- Takes the sideways force of two rubber end stops into the side plate of a fork, so that their M12 bolts, in 13.5 mm holes, only clamp.
- It lies on the side plate's inner face. Datum: the side plate's foot, on the column's axis; x to the rear, z up.
- The stops sit at (−47.6, 145.0) and (16.0, 110.9). Each has a spigot of 18 mm diameter, 4 mm long with a 0.5 mm chamfer.
- The side plate's front edge is at x = −68; its back edge runs from x = 69 at z = 78 to x = 59 at z = 196.
- A cross web touches the side plate up to z = 72.
- A lever swings past, 7 mm from the side plate.
- Load: up to about 7.5 kN on one stop, in the plate's own plane.
- 300 a year; dry hall.

Thickness is boxed in: more than the 4 mm spigot, less than the 7 mm to the lever. 5 mm keeps the spigot off the side plate and leaves the lever 2 mm.

At 7.5 kN the spigot bears on 18 × 3.5 mm with about 119 MPa, which S355 takes easily. The holes are 18.3 mm, so the spigot touches before the bolt can be sheared.

One plate serves both stops and spreads their force over a long weld. It runs from z = 78, just above the cross web, to z = 196. It stays 2 mm inside the side plate's front edge and about 5 to 7 mm inside the back edge. The lower corners are rounded generously, 45 and 25 mm, so the weld runs round without a sharp turn. It is laser-cut and needs no machining.

The part in OpenSCAD (millimetres):

```openscad
// Stop plate, drawn lying flat: x as in the brief, the brief's z along y, the thickness along z.

$fn = 96;
eps = 0.01;

COLUMN_TOP = 1760;
FORK_T = 20;
FORK_Z = COLUMN_TOP + FORK_T;
STOP_PLATE_T = 5;
SHOULDER_Z = 2220;
SPACING = 212;
LIFT_LOW = -19;
LIFT_HIGH = 50;
LINK_W = 76;
BUFFER_D = 50;
BUFFER_LOW = 72;
BUFFER_HIGH = 100;
BUFFER_SPIGOT_D = 18;

function towards(start, length, angle) = start + length * [cos(angle), sin(angle)];

LEVER_PIVOT = [0, SHOULDER_Z - SPACING];
LIFT_STOPS = [
    for (stop = [[-BUFFER_LOW, LIFT_LOW], [BUFFER_HIGH, LIFT_HIGH]])
        towards(towards(LEVER_PIVOT, stop[0], -stop[1]), (LINK_W + BUFFER_D) / 2, -90 - stop[1])
];

function unit(v) = v / norm(v);

// The arc that rounds corner c, between its neighbours before and after.
function corner_arc(before, c, after, radius) =
    let (
        u = unit(before - c),
        v = unit(after - c),
        half = acos(u * v) / 2,
        centre = c + unit(u + v) * radius / sin(half),
        start = atan2(u[0], -u[1]),
        sweep = 180 - 2 * half,
        steps = ceil($fn / 4)
    )
    [for (i = [0 : steps]) towards(centre, radius, start + sweep * i / steps)];

// A flat outline through counterclockwise [x, y, radius] corners; the third number rounds that corner.
module outline(corners) {
    n = len(corners);
    xy = [for (c = corners) [c[0], c[1]]];
    polygon([
        for (i = [0 : n - 1])
            each corner_arc(xy[(i + n - 1) % n], xy[i], xy[(i + 1) % n], corners[i][2])
    ]);
}

difference() {
    linear_extrude(STOP_PLATE_T)
        outline([[-66, 78, 45], [62, 78, 25], [54, 196, 5], [-66, 196, 5]]);
    for (stop = LIFT_STOPS)
        translate([stop[0], stop[1] - FORK_Z, -eps])
            cylinder(d = BUFFER_SPIGOT_D + 0.3, h = STOP_PLATE_T + 2 * eps);
}
```
